A precision stage weighs about 900 kg together with the welded steel frame it stands on, and this is the frame's upright at each corner. It fills the 398 mm between a 140 mm square foot plate below and a 236 x 284 mm head plate above, both steel and centred on it. The foot plate has an M16 hole through its middle for a levelling foot. Two pairs of horizontal rails, 60 mm wide and 80 mm high, meet two neighbouring faces on their centre lines, 70 and 343 mm above the foot plate. An upright normally carries about 2.3 kN, and 4.5 kN if the frame rocks on two diagonal feet. The stage's motors add 150 N sideways, reversing. The frame is powder coated and stands indoors; 160 uprights are needed a year.

Everything round this upright is welded steel, so it is a length of S235 box tube, sawn square at 398 mm. Strength hardly matters: 4,500 N on about 2,240 mm² is 2 MPa. Width and stiffness decide the section. At 120 mm square it leaves 10 mm of foot plate all round for the weld, and gives the 60 mm rails a flat face to land on inside the 10 mm corner radii. With a 5 mm wall, 150 N at the top of a free-standing leg moves it 150 × 398³ / (3 × 210,000 × 5 × 10⁶) = 0.003 mm.

The plates close both ends but for one threaded hole, which may be plugged against spatter, so hot air needs a way out during welding. A 6.5 mm vent goes through one wall, 15 mm above the foot plate. That is below the lower rail, whose edge starts at 30 mm, so neither weld covers it.

The part in build123d (millimetres):

```python
"""Leg."""

from build123d import *

RIGHT = (1, 0, 0)
BACK = (0, 1, 0)
GRANITE_T = 170
GRANITE_TOP = 850  # above the floor
ISO_PLATE_T = 16
ISO_H = 159
ISO_BASE_T = 12
ISO_TOP = -GRANITE_T - ISO_PLATE_T
HEAD_PLATE_TOP, HEAD_PLATE_T = ISO_TOP - ISO_H - ISO_BASE_T, 20
LEG, LEG_WALL, LEG_R = 120, 5, 10
FOOT_H = 55
FOOT_PLATE_T = 20
LEG_TOP, LEG_BOTTOM = HEAD_PLATE_TOP - HEAD_PLATE_T, FOOT_H + FOOT_PLATE_T - GRANITE_TOP
VENT = 6.5


def facing(way, points):
    """Places at the points, with their +z along way."""
    across = RIGHT if way[0] == 0 else BACK
    return [Location(Plane(origin=p, x_dir=across, z_dir=way)) for p in points]


def cut(places, cutter):
    with Locations(*places):
        add(cutter, mode=Mode.SUBTRACT)


def turned(*outline):
    """A solid of revolution about z from its (radius, z) corners."""
    with BuildPart() as part:
        with BuildSketch(Plane.XZ):
            with BuildLine():
                Polyline(*outline, close=True)
            make_face()
        revolve(axis=Axis.Z)
    return part.part


def through(d, depth):
    return turned((0, 0), (d / 2, 0), (d / 2, -depth), (0, -depth))


with BuildPart() as leg:
    with BuildSketch():
        RectangleRounded(LEG, LEG, LEG_R)
        RectangleRounded(LEG - 2 * LEG_WALL, LEG - 2 * LEG_WALL, LEG_R - LEG_WALL, mode=Mode.SUBTRACT)
    extrude(amount=LEG_TOP - LEG_BOTTOM)
    cut(facing(BACK, [(0, LEG / 2, LEG_R + LEG_WALL)]), through(VENT, LEG_WALL))  # vent for welding

result = leg.part
```
